Design the shell of a tilting control panel on a UPS. Datum: centre of its front face; depths run back from it.

- Circuit board, 62 x 63 mm, front at depth 7, held by 2.2 mm tapping screws at (±24, 26) and (0, -24).
- Visible screen area 54.5 x 27 mm, centred 2 mm up.
- Five rubber keys, 22 x 4.6 mm: (0, 27.2), (±16, -19.5), (±16, -27.2).
- A wedge-shaped status lens, 2 mm thick, in the left side.
- A steel bracket with cheeks 73.8 mm apart and its base at depth 20.5. M3 screws reach 4 mm inside each cheek: pivots at height 27, depth 8.2, and a stop 30 mm below the right one. Rubber washers of 10 x 2.5 mm between cheek and shell are to be squeezed to 2 at the pivots.
- An opening of 72 x 71 mm in the front cover around it.

It tilts 10 degrees, bottom forward. Mains equipment, indoors; 2,000 a year.

Windows, bosses and pivots in one thin shell mean injection moulding, in PC-ABS V0 with 2 mm walls, 1.7 at top and bottom, and a degree of draft. The shell is 69 x 67 mm and 17.5 deep, and the cover's opening leaves 1.5 mm at the sides and 2 above and below. Inside, the board sets the thickness of the top and bottom walls: at 2 mm, the hollow would measure 63.17 mm at the board's depth and leave 0.09 mm at each edge, less than a routed board and a moulded shell vary. At 1.7 mm it measures 63.77 mm and leaves the board 0.39 mm at each edge. The two feet are 1.5 mm thick; with 0.3 mm more on their inner side they would overhang the hollow and catch on the mould's core.

Raised round pads at the pivots bring the sides out to 69.8 mm, which leaves 2 mm for each washer. The M3 screws' ends turn in plain 3.2 mm holes.

On the right a short straight slot, 3.5 mm wide and 30 mm from the pivot, runs round the stop screw and ends the tilt at 10 degrees. Two feet at the bottom rest on the bracket when shut. Pads, slot and lens opening need a slide in the mould on each side.

Three bosses, 5 mm high with 1.7 mm holes, set the board's depth. The key openings leave 0.3 mm all round.

The model, in FreeCAD:

```python
"""Display housing."""

import math

import FreeCAD as App
import Part
from FreeCAD import Vector

BEZEL_D = 22
DISPLAY_W = 69
DISPLAY_H = 67
DISPLAY_D = 17.5
DISPLAY_WALL = 2
END_WALL = 1.7  # at top and bottom, thinner to give the circuit board room
DISPLAY_OUT = BEZEL_D + 0.5
PIVOT_Y, PIVOT_Z, STOP_ARM, TILT = 27, -8.2, 30, 10
PAD_X = 34.9
CHEEK_T = 2
WASHER_D = 10
LCD_W, LCD_H, LCD_Y, LCD_T = 54.5, 27, 2, 5
KEY_W, KEY_H = 22, 4.6
KEYS = [(0, 27.2), *[(x, y) for y in (-19.5, -27.2) for x in (-16, 16)]]
DISPLAY_BOSSES = [(-24, 26), (24, 26), (0, -24)]
GLOW = [(-30, -1.5), (8, -1.5), (8, -3), (-30, -8)]  # wedge of the status light in the side wall
DRAFT = math.tan(math.radians(1))


def wedge(w, h, depth, dx, dy):
    """Block from z = 0 downwards, each side moved out by dx or dy at the bottom."""
    block = Part.makeWedge(
        -w / 2, 0, -h / 2, -h / 2 - dy, -w / 2 - dx,
        w / 2, depth, h / 2, h / 2 + dy, w / 2 + dx,
    )
    return block.rotated(Vector(0, 0, 0), Vector(1, 0, 0), -90)


def rounded(w, h, r, depth):
    """Block with round corners from z = 0 downwards, widening with the draft."""
    grow = depth * DRAFT
    x, y = w / 2 - r, h / 2 - r
    corner = Part.makeCone(r + grow, r, depth, Vector(0, 0, 0), Vector(0, 0, 1), 90)
    parts = [wedge(2 * x, h, depth, 0, grow)]
    for cx, cy, angle in [(x, y, 0), (-x, y, 90), (-x, -y, 180), (x, -y, 270)]:
        turned = corner.rotated(Vector(0, 0, 0), Vector(0, 0, 1), angle)
        parts.append(turned.translated(Vector(cx, cy, -depth)))
    return wedge(w, 2 * y, depth, grow, 0).fuse(parts).removeSplitter()


def pivot_posts(d, depth):
    """Round posts on the pivot axis, from both pads inwards."""
    right = Part.makeCylinder(d / 2, depth, Vector(PAD_X, PIVOT_Y, PIVOT_Z), Vector(-1, 0, 0))
    left = Part.makeCylinder(d / 2, depth, Vector(-PAD_X, PIVOT_Y, PIVOT_Z), Vector(1, 0, 0))
    return [right, left]


display_hollow = rounded(
    DISPLAY_W - 2 * DISPLAY_WALL, DISPLAY_H - 2 * END_WALL, 1.5, DISPLAY_D - DISPLAY_WALL
).translated(Vector(0, 0, -DISPLAY_WALL))

housing = rounded(DISPLAY_W, DISPLAY_H, 3.5, DISPLAY_D)
housing = housing.fuse(pivot_posts(WASHER_D, 2)).cut(display_hollow)

# feet, on the bracket when shut; they stay clear of the hollow, for the mould's core
foot_h = DISPLAY_OUT - CHEEK_T - DISPLAY_D
foot = wedge(8, 1.5, foot_h, -foot_h * DRAFT, -foot_h * DRAFT)
feet = [foot.translated(Vector(x, 0.55 - DISPLAY_H / 2, -DISPLAY_D)) for x in (-15, 15)]
housing = housing.fuse(feet)

bosses = [
    Part.makeCone(2.3, 2.4, LCD_T, Vector(x, y, -DISPLAY_WALL - LCD_T))
    for x, y in DISPLAY_BOSSES
]
boss_holes = [
    Part.makeCylinder(1.7 / 2, DISPLAY_WALL + LCD_T - 1.3, Vector(x, y, -DISPLAY_WALL - LCD_T))
    for x, y in DISPLAY_BOSSES
]
housing = housing.fuse(bosses).cut(boss_holes)

lcd_window = Part.makeBox(
    LCD_W, LCD_H, DISPLAY_WALL, Vector(-LCD_W / 2, LCD_Y - LCD_H / 2, -DISPLAY_WALL)
)
key_w, key_h = KEY_W + 0.6, KEY_H + 0.6
key = Part.makeBox(key_w, key_h, DISPLAY_WALL, Vector(-key_w / 2, -key_h / 2, -DISPLAY_WALL))
upright = [e for e in key.Edges if abs(e.tangentAt(e.FirstParameter).z) > 0.9]
key = key.makeFillet(1.3, upright)
key_windows = [key.translated(Vector(x, y, 0)) for x, y in KEYS]
housing = housing.cut([lcd_window] + key_windows).cut(pivot_posts(3.2, 3.2))

# the stop screw runs in it
p0, p1 = [
    Vector(PAD_X, PIVOT_Y - STOP_ARM * math.cos(a), PIVOT_Z - STOP_ARM * math.sin(a))
    for a in map(math.radians, (-0.5, TILT - 0.45))
]
along = (p1 - p0).normalize() * (3.5 / 2)
across = Vector(1, 0, 0).cross(along)
slot_edges = [
    Part.LineSegment(p0 + across, p1 + across).toShape(),
    Part.Arc(p1 + across, p1 + along, p1 - across).toShape(),
    Part.LineSegment(p1 - across, p0 - across).toShape(),
    Part.Arc(p0 - across, p0 - along, p0 + across).toShape(),
]
stop_slot = Part.Face(Part.Wire(slot_edges)).extrude(Vector(-3.2, 0, 0))

glow_points = [Vector(-PAD_X, y, z - 1) for y, z in GLOW]
glow = Part.Face(Part.makePolygon(glow_points + glow_points[:1])).extrude(Vector(3.2, 0, 0))

result = housing.cut(stop_slot).cut(glow).removeSplitter()
Part.show(result)
```
